This is the main housing of a ride-on car's gearbox. It holds motor, gear pins and output gear in line, and hangs on the car's axle. Positions are x, y from the axle; heights are from the motor's seat.

- Axle: 20 mm, right through; rock 0.5° at most.
- Motor, below: axis (-112.2, 20.8), 13 mm boss, two M3 holes 25 mm apart along x.
- Steel pins 5 × 35, 8 × 45 and 10 × 55 mm at (-113.88, -6.60), (-81.04, -16.33) and (-56.05, 11.91), with tops at 30.5, 46 and 61. Their gears, 48, 55 and 60.2 mm across, rest at 5, 12.5 and 24.
- Output gear: 92.2 mm across, underside at 38, bore 43.7 mm narrowing 0.6° a side up to an inward ledge at 69.
- A cover, held by six 2.9 × 13 mm tapping screws, closes the top and steadies the pins.
- Body pocket: x -146 to 61, y -53 to 57; from x = -46 the 57 runs in to 44 at x = -146.
- Blocked wheel: 25 N m, 610 N at the output teeth.
- 100,000 a year, cheap, outdoors.

Everything that sets a gear centre belongs in one piece, so I mould it in one straight pull from 30% glass-filled polypropylene: stiff, cheap and indifferent to damp. The floor steps from 0 to 8.5 to 23.5 mm outside, following the gears upward.

The pins press into blind seats 9.5, 11.5 and 18 mm deep, with 0.05 to 0.07 mm of grip. The deepest serves the most loaded pin and has three ribs.

The output gear turns on a 43 mm spigot, and its ledge rests on the spigot's rim at 69 mm. The 610 N tries to tilt this spigot, so five gussets rise to 10 mm against it. The sixth place is left free for the third gear.

Inside stands a 48 mm axle sleeve. Draft would make a plain bore loose at both ends, so three parallel lands at 20.2 mm carry the axle and limit rock to 0.44° as drawn. Six pillars with 2.4 mm pilot holes take the cover's screws.

CAD program (FreeCAD, mm):

```python
"""Base."""

import FreeCAD as App
import Part
from FreeCAD import Vector
from math import acos, atan2, cos, degrees, radians, sin, tan

WALL = 2
FLOOR = 2.5
RIB = 1.8
BOSS_WALL = 1.5
DRAFT = 1
FINE_DRAFT = 0.6
STEP_DRAFT = 2
PLAY = 0.2
CHAMFER = 0.4
END_R, NOSE_X, NOSE_R, TAIL_X, TAIL_Y, TAIL_R = 52, 60, 7, -145, 42, (39, 44)
CROWN_X, CROWN_R, CROWN_SLOPE = -46, 80, 4.5  # the bulge beside the third wheel
PILLARS = [Vector(x, y, 0) for x, y in [(-95.5, 40.5), (-135.5, 12.5), (-110, -42.5), (-31.5, 45.5), (-31, -43), (52, 0)]]
TIES = [98, 180, 257, 86, 270, 0]  # the way from each pillar to the wall
RIM_LOW, RIM_HIGH, RAMP_FOOT, RAMP_TOP = 24, 54.5, -54, -35
FLOOR_MID, FLOOR_HIGH, BILGE_R = 8.5, 23.5, 5  # outside levels of the stepped floor
STEP_X, STEP_Y, STEP_SLANT = -49.5, 12, 24  # the step up to the high floor
PILLAR_D, PILLAR_DROP, RIB_TOP = 6.5, 2.5, 10
GUSSET_H, GUSSET_SLOPE = 10, 13  # the high floor's ribs rise toward the spigot and hold it square against the teeth's force
PILOT_D, PILOT_DEPTH, PILLAR_CORE = 2.4, 11.5, 3.2
WELL_R, SEAT_RIBS = 31.5, (-45, 0, 45)  # the high floor's bay for the third wheel, and the ribs that brace its pin's seat
SPIGOT_D, SPIGOT_BORE, SPIGOT_TOP = 43, 35.5, 69  # the output gear's journal, whose rim lies inside the hub
AXLE_D, AXLE_FOOT, AXLE_TOP, SPOKES, LANDS = 20, 0, 48, 6, 3  # sleeve for the car's 20 mm axle, to both sides of the floor


class Gear:
    def __init__(self, module, teeth, shift, tip_d, low, high, relief=0):
        self.module, self.teeth, self.shift, self.tip_d = module, teeth, shift, tip_d
        self.low, self.high, self.relief = low, high, relief


PINIONS = [Gear(0.8, 10, 0.3, 10, 5, 17), Gear(1.25, 12, 0.4, 18.4, 10, 23, 0.07), Gear(1.75, 10, 0.35, 22, 15, 37.5), Gear(3, 9, 0.25, 34, 27, 53.5)]
WHEELS = [Gear(0.8, 58, 0, 48, 5, 11), Gear(1.25, 42, 0, 55, 12.5, 22.5, 0.07), Gear(1.75, 33, -0.3, 60.2, 24, 37, 0.07), Gear(3, 29, -0.15, 92.2, 38, 53.5, 0.1)]
HEADINGS = [-93.5, -16.5, 48.5, -12]  # from each pinion toward its wheel


class Pin:
    def __init__(self, d, length, lead, grip, top, boss_d):
        self.d, self.length, self.lead = d, length, lead
        self.grip, self.top, self.boss_d = grip, top, boss_d


PINS = [Pin(5, 35, 0.8, 0.05, 30.5, 10), Pin(8, 45, 1.6, 0.06, 46, 14.5), Pin(10, 55, 2, 0.07, 61, 15)]
LEAD_ANGLE = 15
FLARE, FLARE_DEPTH = 0.8, 3  # the lead-in for the axle at the sleeve's foot
SCREW_HOLE = 3.4
BOSS_D = 13
MOTOR_HOLE_PITCH = 25
FAR = 200


def polar(r, angle):
    return Vector(r * cos(radians(angle)), r * sin(radians(angle)), 0)


def working_r(gear):
    return gear.module * (gear.teeth / 2 + gear.shift)


def rim_at(x):
    return RIM_LOW if x < RAMP_FOOT else RIM_HIGH


AXES = [Vector(0, 0, 0)]  # motor, three pins, output
for stage in (3, 2, 1, 0):
    AXES = [AXES[0] - polar(working_r(PINIONS[stage]) + working_r(WHEELS[stage]), HEADINGS[stage])] + AXES
MOTOR_HOLES = [AXES[0] + Vector(side * MOTOR_HOLE_PITCH / 2, 0, 0) for side in (-1, 1)]


def cone(d, start, end, angle=FINE_DRAFT, at=Vector(0, 0, 0)):
    """A drafted boss or hole of diameter d at height start, which narrows toward end."""
    height = abs(end - start)
    foot = at + Vector(0, 0, start)
    return Part.makeCone(d / 2, d / 2 - height * tan(radians(angle)), height, foot, Vector(0, 0, end - start))


def mouth(d, z, width, depth, at=Vector(0, 0, 0)):
    """The lead-in of a hole d at height z: width a side, and depth up or down."""
    return cone(d + 2 * width, z, z + depth, degrees(atan2(width, abs(depth))), at)


def prism(corners, foot, top, angle):
    """A drafted block on a convex outline, which narrows toward top."""
    inset = (top - foot) * tan(radians(angle))
    low, high = [], []
    for i, at in enumerate(corners):
        back = (corners[i - 1] - at).normalize()
        ahead = (corners[(i + 1) % len(corners)] - at).normalize()
        low.append(at + Vector(0, 0, foot))
        high.append(at + (back + ahead) * (inset / sin(back.getAngle(ahead))) + Vector(0, 0, top))
    loops = [low, high] + [[low[i - 1], low[i], high[i], high[i - 1]] for i in range(len(corners))]
    faces = [Part.Face(Part.makePolygon(loop + loop[:1])) for loop in loops]
    return Part.Solid(Part.Shell(faces))


def case_outline(inset=0, z=0):
    """The case in plan: two round corners at the motor's end, and a nose on the round of the output."""
    flank = degrees(acos((END_R - NOSE_R) / (NOSE_X - NOSE_R)))
    corner = lambda a, b: polar(END_R / cos(radians(b - a) / 2), (a + b) / 2)  # where two tangents of the round meet
    crown_y = END_R / cos(radians(CROWN_SLOPE)) - CROWN_X * tan(radians(CROWN_SLOPE))
    corners = [
        Vector(TAIL_X, TAIL_Y, 0),
        Vector(TAIL_X, -END_R, 0),
        corner(-90, -flank),
        corner(-flank, flank),
        corner(flank, 90 - CROWN_SLOPE),
        Vector(CROWN_X, crown_y, 0),
    ]
    arcs = []
    for i, r in enumerate([*TAIL_R, END_R, NOSE_R, END_R, CROWN_R]):
        at = corners[i]
        back = (corners[i - 1] - at).normalize()
        ahead = (corners[(i + 1) % len(corners)] - at).normalize()
        inward = (back + ahead).normalize()
        half = back.getAngle(ahead) / 2
        centre = at + inward * (r / sin(half))
        points = (at + back * (r / tan(half)), centre - inward * r, at + ahead * (r / tan(half)))
        arcs.append([centre + (p - centre) * ((r - inset) / r) + Vector(0, 0, z) for p in points])
    edges = []
    last = arcs[-1][2]
    for start, middle, end in arcs:
        edges.append(Part.LineSegment(last, start).toShape())
        edges.append(Part.Arc(start, middle, end).toShape())
        last = end
    return Part.Wire(edges)


def below_rim():
    """All that lies under the stepped joint face."""
    profile = [(-FAR, -FAR), (FAR, -FAR), (FAR, RIM_HIGH), (RAMP_TOP, RIM_HIGH), (RAMP_FOOT, RIM_LOW), (-FAR, RIM_LOW), (-FAR, -FAR)]
    block = Part.Face(Part.makePolygon([Vector(x, -FAR, z) for x, z in profile])).extrude(Vector(0, 2 * FAR, 0))
    ramp_foot = min(block.Edges, key=lambda e: e.CenterOfMass.distanceToPoint(Vector(RAMP_FOOT, 0, RIM_LOW)))
    return block.makeFillet(2 * FLOOR, [ramp_foot])


def tub(share=0):
    """The base's outside (share 0) or the room in it (share 1), on its three floor levels."""
    inset, lift = share * WALL, share * FLOOR

    def layer(level):
        foot = level + lift
        outlines = [case_outline(inset + (RIM_HIGH - foot) * tan(radians(DRAFT)), foot), case_outline(inset, RIM_HIGH)]
        body = Part.makeLoft(outlines, True, True)
        bottom = min(body.Faces, key=lambda f: f.CenterOfMass.z)
        return body.makeFillet(BILGE_R - inset, bottom.Edges)

    middle_x = RAMP_FOOT + WALL - inset
    middle = prism(
        [
            Vector(middle_x, -FAR / 2, 0),
            Vector(middle_x + FAR, -FAR / 2, 0),
            Vector(middle_x + FAR, FAR / 2, 0),
            Vector(middle_x, FAR / 2, 0),
        ],
        0,
        RIM_HIGH,
        DRAFT,
    ).fuse(cone(2 * (PINS[2].d + inset), 0, RIM_HIGH, DRAFT, AXES[3]))
    step_x, reach = STEP_X - inset, FAR / 1.5
    wide_y = STEP_Y + reach / tan(radians(STEP_SLANT))
    high = prism(
        [
            Vector(step_x, -STEP_Y, 0),
            Vector(step_x + reach, -wide_y, 0),
            Vector(step_x + reach, wide_y, 0),
            Vector(step_x, STEP_Y, 0),
        ],
        0,
        RIM_HIGH,
        DRAFT,
    ).cut(cone(2 * (WELL_R + WALL - inset), 0, RIM_HIGH, -DRAFT, AXES[3]))
    return layer(0).cut(middle).fuse(layer(FLOOR_MID).cut(high)).fuse(layer(FLOOR_HIGH))


def rib(a, b, foot, top):
    along = (b - a).normalize()
    side = Vector(-along.y, along.x, 0) * (RIB / 2)
    return prism([a - side, b - side, b + side, a + side], foot, top, FINE_DRAFT)


def make_pin(pin, d, at):
    shoulder = pin.top - pin.length + pin.lead
    shank = Part.makeCylinder(d / 2, pin.length - pin.lead, at + Vector(0, 0, shoulder))
    return shank.fuse(cone(d, shoulder, pin.top - pin.length, LEAD_ANGLE, at))


deck, spokes = FLOOR_HIGH + FLOOR, [30 + k * 360 / SPOKES for k in range(SPOKES)]

room = tub(1)
for at, tie in zip(PILLARS, TIES):
    top = rim_at(at.x) - PILLAR_DROP
    room = room.cut(cone(PILLAR_D, top, 0, -FINE_DRAFT, at)).cut(rib(at, at + polar(2 * PILLAR_D, tie), 0, top - WALL))
for a, b in ((PILLARS[0], AXES[3]), (PILLARS[2], AXES[2])):
    room = room.cut(rib(a, b, 0, RIB_TOP))

base = tub().common(below_rim()).cut(room)

gusset_slope = cone(SPIGOT_D, deck + GUSSET_H, deck, GUSSET_SLOPE - 90)
for a in spokes:
    if a != 150:  # none under the third wheel
        gusset = rib(polar(AXLE_D / 2, a), polar(END_R - BOSS_WALL, a), deck, deck + GUSSET_H)
        base = base.fuse(gusset.common(gusset_slope))

spigot = cone(SPIGOT_D + 2 * (WHEELS[3].low - deck) * tan(radians(FINE_DRAFT)), deck, SPIGOT_TOP)
base = base.fuse(spigot.cut(cone(SPIGOT_BORE, SPIGOT_TOP, deck)))

for end in (AXLE_FOOT, AXLE_TOP):
    base = base.fuse(cone(AXLE_D + 3 * WALL, deck, end))
for a in spokes:
    base = base.fuse(rib(polar(AXLE_D / 2, a), polar(SPIGOT_BORE / 2, a), deck, WHEELS[3].low))
for end in (AXLE_FOOT, AXLE_TOP):
    base = base.cut(cone(AXLE_D + 2 * PLAY, FLOOR_HIGH, end, -FINE_DRAFT))
land = Part.makeBox(1, RIB, AXLE_TOP - AXLE_FOOT, Vector((AXLE_D + PLAY) / 2, -RIB / 2, AXLE_FOOT))
for k in range(LANDS):  # parallel lands carry the axle from end to end
    base = base.fuse(land.rotated(Vector(0, 0, 0), Vector(0, 0, 1), k * 360 / LANDS))
base = base.cut(mouth(AXLE_D, AXLE_FOOT, FLARE, FLARE_DEPTH))

for a in SEAT_RIBS:
    base = base.fuse(rib(AXES[3], AXES[3] + polar(WELL_R + 1, HEADINGS[3] + a), FLOOR_MID + FLOOR, WHEELS[2].low - WALL))
for pin, at, wheel, level in zip(PINS, AXES[1:], WHEELS, (0, 0, FLOOR_MID)):  # blind pin seats
    foot, seat_d = pin.top - pin.length, pin.d - pin.grip
    base = (
        base.fuse(cone(pin.d + 2 * FLOOR, wheel.low, level, -FINE_DRAFT, at))
        .fuse(cone(pin.d + 2 * FLOOR, level, foot - FLOOR, STEP_DRAFT, at))
        .cut(make_pin(pin, seat_d, at))
        .cut(mouth(seat_d, wheel.low, CHAMFER, -2 * CHAMFER, at))
    )

for at in PILLARS:
    top = rim_at(at.x) - PILLAR_DROP
    base = (
        base.cut(cone(PILOT_D, top, top - PILOT_DEPTH, at=at))
        .cut(cone(PILLAR_CORE, top - PILOT_DEPTH - WALL, 0, -FINE_DRAFT, at))
        .cut(mouth(PILOT_D - PLAY, top, CHAMFER + PLAY, -CHAMFER - PLAY, at))
    )

base = base.cut(Part.makeCylinder((BOSS_D + 0.1) / 2, 2 * FAR, AXES[0] - Vector(0, 0, FAR)))
for at in MOTOR_HOLES:
    base = base.cut(Part.makeCylinder(SCREW_HOLE / 2, 2 * FAR, at - Vector(0, 0, FAR)))

result = base.removeSplitter()
Part.show(result)
```
